A robot's forearm turns more than a full circle in all, so a fixed stop would come too soon. This part lies loose between a gear wheel and the housing and passes the blow from one pin to another.

Measured from the forearm's axis:
- it runs on a steel sleeve of 146 mm diameter, in a gap 13 mm wide;
- the wheel has a 16 mm steel pin at radius 90 mm, which reaches 12 mm into the gap;
- the housing has a 16 mm steel pin with a 28 mm polyurethane sleeve at radius 113 mm, in the same gap;
- the housing leaves room up to radius 122 mm, where a round iron wall closes 9 of the gap's 13 mm;
- the forearm must turn freely 300 degrees each way from the middle, and be stopped before 305;
- the motor can push with 2.9 kNm when it hits;
- gear oil, up to 80 °C.

Sixty are needed a year.

The wheel's pin must carry this part round until it meets the housing's pin, so it is a ring with one lug that both pins can strike.

The lug's angle sets the travel. The pins take up 10 and 14 degrees at their radii, so a lug of 47 degrees leaves 360 - 47 - 12 = 301 degrees each way. That is only where the polyurethane is first touched. The motor then presses on it with 26 kN over some 250 mm², about 100 MPa, which squeezes it nearly flat. On the bare steel pins the stop comes at 360 - 47 - 9 = 304 degrees, still before 305. A lug of 45 degrees would stop the forearm only at 306, 1 degree too late. The lug reaches to 121.7 mm. The ring itself is 162 mm outside, so the wheel's pin passes it with 1 mm to spare, of which the play of ring and sleeve takes up to 0.8 mm, and meets only the lug.

The bore is 147.3 mm and the thickness 12 mm, which leaves 1.3 mm of play on the sleeve and 1 mm in the gap, enough to turn loosely in oil.

At 2.9 kNm the wheel's pin pushes with 32 kN. Between the two pins the lug is squeezed over a section of 48 x 12 mm, which gives 56 MPa on average. The round pin will press a small flat into the lug's flank, which does no harm. But the lug's flanks spread outward, so the two pins also drive it away from the axis, with (32 + 26) x sin 23.5° = 23 kN. The ring can't hold that: its section of 7.35 x 12 mm would bend past its yield well before, and the ring would go out of round on its sleeve. So the housing's wall takes the push. The lug ends 0.3 mm short of that wall, or 0.5 mm if the laser cuts it 0.2 mm short. The play lets the ring shift outward by 0.65 mm, and still by 0.5 mm where the sleeve sits 0.12 mm off centre, so the lug leans on the wall before the ring is strained. A lug to 120 mm would end 2 mm short of the wall. The play gives only 0.65 mm of that, and the ring would have to bend the other 1.35 mm round its sleeve. In ordinary turning the lug may slide along the wall, lightly and in oil, which does no harm. The designers of the housing and the sleeve are asked to keep the wall at 122 mm and the sleeve at 146 mm.

Laser-cut S355 plate is then strong enough and needs no machining.

The model, in CadQuery:

```python
"""Stop ring."""

import math
import cadquery as cq


def polar(r, angle):
    return r * math.cos(math.radians(angle)), r * math.sin(math.radians(angle))


# The bore's play lets the lug lean on the housing's wall, at 122, before the ring is strained on its sleeve of 146
d, bore, t, reach, lug = 162, 147.3, 12, 121.7, 47

stop = (
    cq.Workplane("XY")
    .circle(d / 2)
    .extrude(t)
    .moveTo(0, 0)
    .lineTo(*polar(reach, -lug / 2 - 90))
    .threePointArc((0, -reach), polar(reach, lug / 2 - 90))
    .close()
    .extrude(t)
    .cut(cq.Workplane("XY").circle(bore / 2).extrude(t))
)

result = stop
```
